- Underside of a drone's left wing between root and mid-span joint: smooth outside, bonded inside to a foam core and ribs.
- Datum: the wing's leading edge at the skin's root end; x outboard, y aft, in mm.
- Section: NACA, 4% camber. At x 0 the chord is 287 and the thickness 43. At x 471 the leading edge is at y 23, the chord 227 and the thickness 33. The trailing edge is 2.4 thick.
- An upper skin meets it along the chord plane.
- Metal feet for a boom come through at x 197 and 249. They are 12 wide, from y 59 to 81 and y 186 to 202.
- A connector, 30 × 14, comes through at x 225, y 42.
- The core leaves at most 27 between supports.
- Air load at 3 g: 670 Pa. Sun and showers.
- Yearly: 60.

Air load hardly matters here: across 27 mm, 670 Pa bends a 1.1 mm sheet with about 0.2 MPa. What counts is a true outer surface, and a closed skin that stiffens the wing against twist. I form it from ASA, which stands sun, in a hollow mould, so the outside takes the mould's face. For 60 a year one simple mould is enough.

The edge lies on the chord plane, less 0.09 mm for the joint. Split there, the shape has no undercut and lifts out of the mould. At 1.1 mm, two skins nearly fill the 2.4 mm trailing edge, so they close on each other without a filler.

The openings are routed after forming. Four windows 14 mm wide clear the feet by 1 mm on each side. They are 32 long in front and 24 behind, with 2.5 mm corners so that no crack starts there. The connector's window is 32 × 16.

The model, in FreeCAD:

```python
"""Left inner lower skin. x counts from the aircraft's middle, so the skin's root end, the brief's x 0, lies at 219.2. The chord plane is z = 0, with z up."""

import math
import FreeCAD as App
import Part
from FreeCAD import Vector

GLUE = 0.1  # bond line
CAMBER = 0.04
ROOT_X = 219
JOINT_X = 690
TIP_X = 1249
ROOT_FOIL, TIP_FOIL = (0, 287, 43), (50, 155, 21)  # leading edge, chord, thickness
TRAILING_EDGE = 2.4  # two skins thick
SKIN = 1.1
SKIN_GAP = 0.09
BOOM_PLUG = (30, 14, 9.5)
BOOM_PLUG_AT = (444, 42, -4)
HARDPOINT_W = 12
HARDPOINT_PITCH = 52
FRONT_BOLT = (66, -11.5)
REAR_BOLT = (195, -6.5)
BOOM_X = 442
FAR = 2000


def pad(width, length, radius, z0, z1, x=0, y=0):
    """An upright block with round corners."""
    box = Part.makeBox(width, length, z1 - z0, Vector(x - width / 2, y - length / 2, z0))
    return box.makeFillet(radius, [e for e in box.Edges if e.BoundBox.ZLength > 1])


def mix(a, b, share):
    return [p + (q - p) * share for p, q in zip(a, b)]


def foil_points(lead, chord, thick, camber, edge, wall, back):
    """A NACA four-digit section as (y, z), from the upper trailing edge round the nose to the lower; back cuts it short."""
    def skin(s):
        f = s * s
        mean = camber * chord * (1 - ((f - 0.4) / (0.4 if f < 0.4 else 0.6)) ** 2)
        half = 5 * thick * (0.2969 * abs(s) - 0.126 * f - 0.3516 * f ** 2 + 0.2843 * f ** 3 - 0.1036 * f ** 4) + edge / 2 * f
        return Vector(lead + chord * f, mean + math.copysign(half, s), 0)
    end = math.sqrt((back - lead) / chord)
    spots = [end * (1 - k / 14) for k in range(29)]
    ways = [(skin(s + 1e-4) - skin(s - 1e-4)).normalize() for s in spots]
    return [(skin(s).x + wall * way.y, skin(s).y - wall * way.x) for s, way in zip(spots, ways)]


def foil_wire(points):
    curve = Part.BSplineCurve()
    curve.interpolate(Points=points, Parameters=[float(k) for k in range(len(points))])
    return Part.Wire([curve.toShape(), Part.makeLine(points[-1], points[0])])


def wing_foil(x):
    return mix(ROOT_FOIL, TIP_FOIL, (x - ROOT_X) / (TIP_X - ROOT_X))


def wing_edge(x):
    return sum(wing_foil(x)[:2])


def wing_wire(x, wall, back):
    """The wing's section at x."""
    return foil_wire([Vector(x, y, z) for y, z in foil_points(*wing_foil(x), CAMBER, TRAILING_EDGE, wall, back)])


def wing(x0, x1, wall=0, short=0):
    """The wing from x0 to x1, wall inside its skin and ending short of its trailing edge."""
    return Part.makeLoft([wing_wire(x, wall, wing_edge(x) - short) for x in (x0, x1)], True, True)


HARDPOINT_XS = (BOOM_X - HARDPOINT_PITCH / 2, BOOM_X + HARDPOINT_PITCH / 2)
INNER_PANEL = (ROOT_X + 2 * GLUE, JOINT_X - GLUE)


def saddle_windows():
    """Openings in the lower skin for the hardpoints' feet and the boom's plug."""
    feet = [pad(HARDPOINT_W + 2, length, 2.5, -30, 0, x, y) for x in HARDPOINT_XS for y, length in ((FRONT_BOLT[0] + 7, 32), (REAR_BOLT[0] - 3, 24))]
    return feet + [pad(BOOM_PLUG[0] + 2, BOOM_PLUG[1] + 2, 3, -30, 0).translated(Vector(*BOOM_PLUG_AT))]


def make_inner_lower_skin_left():
    shell = wing(*INNER_PANEL)
    shell = shell.cut(Part.makeBox(FAR, 2 * FAR, 50 + SKIN_GAP, Vector(0, -FAR, -SKIN_GAP)))
    shell = shell.cut(wing(INNER_PANEL[0] - 1, INNER_PANEL[1] + 1, SKIN, 1.2))
    for window in saddle_windows():
        shell = shell.cut(window)
    return shell


result = make_inner_lower_skin_left()
Part.show(result)
```
